- One of two ledges, on facing steel walls, that carry a tray of electrical units inside a robot.
- Distances are from the wall's inner face; heights from the ground.
- The tray's underside is at 238. The tray is 178 long, and its edge is 33 from the wall.
- Two M5 screws come down through the tray, 130 apart and 45.3 from the wall. Their threads must be captive, since no hand reaches below.
- A chain runs underneath, 32 to 49 from the wall and up to a height of 216.
- The loaded tray weighs about 1.5 kg. Allow ten times its weight for knocks, so 75 N a ledge.
- Dry inside, with some chain oil.
- 4,800 a year.

The load is small, but the screws stand 45 mm from the wall and nothing can prop the ledge from below. I use an angle of 1.52 mm S235, laser-cut with one bend and welded to the wall.

It reaches 57.3 mm inward, which leaves 12 mm of sheet beyond the screw centres. Two 6.4 mm holes take M5 clinch nuts, pressed in before welding. The nuts end about 18 mm above the chain.

The leg on the wall is 20 mm high and points down, so the top stays flat for the tray. The length matches the tray's 178 mm. With 75 N at 45 mm the root sees 3.4 N m over 178 x 1.52²/6 = 69 mm³, or 49 MPa.

CAD program (FreeCAD, mm):

```python
"""Tray shelf. From the tub wall at y = 0 inward; its top at z = 0."""

import math

import FreeCAD as App
import Part
from FreeCAD import Vector

SKIN = 1.52
WALL = 2.66
BEND = 2
SIDES = (-1, 1)
TUB_OUT = 200
TUB_IN = TUB_OUT - WALL
SHELF_IN = 140
SHELF_LEG = 20
TRAY_L = 178
TRAY_HOLES = [(i * 65, j * 152) for i in SIDES for j in SIDES]
CLINCH = {4: (5.4, 7.9, 2), 5: (6.4, 8.7, 2), 6: (8.7, 11, 4)}  # hole, body, height


def bent(x, end, leg, thickness, radius):
    """The face of a bent sheet at x: a leg down from the origin and a flange to y = end."""
    outer = radius + thickness
    c = -outer  # y and z of the bend's centre

    def p(y, z):
        return Vector(x, y, z)

    def middle(r):
        return p(c + r * math.sqrt(0.5), c + r * math.sqrt(0.5))

    edges = [
        Part.LineSegment(p(0, -leg), p(0, c)),
        Part.Arc(p(0, c), middle(outer), p(c, 0)),
        Part.LineSegment(p(c, 0), p(end, 0)),
        Part.LineSegment(p(end, 0), p(end, -thickness)),
        Part.LineSegment(p(end, -thickness), p(c, -thickness)),
        Part.Arc(p(c, -thickness), middle(radius), p(-thickness, c)),
        Part.LineSegment(p(-thickness, c), p(-thickness, -leg)),
        Part.LineSegment(p(-thickness, -leg), p(0, -leg)),
    ]
    return Part.Face(Part.Wire([e.toShape() for e in edges]))


shelf = bent(-TRAY_L / 2, SHELF_IN - TUB_IN, SHELF_LEG, SKIN, BEND).extrude(Vector(TRAY_L, 0, 0))
for x, y in TRAY_HOLES:
    if y > 0:
        shelf = shelf.cut(Part.makeCylinder(CLINCH[5][0] / 2, SKIN, Vector(x, y - TUB_IN, -SKIN)))

result = shelf
Part.show(result)
```
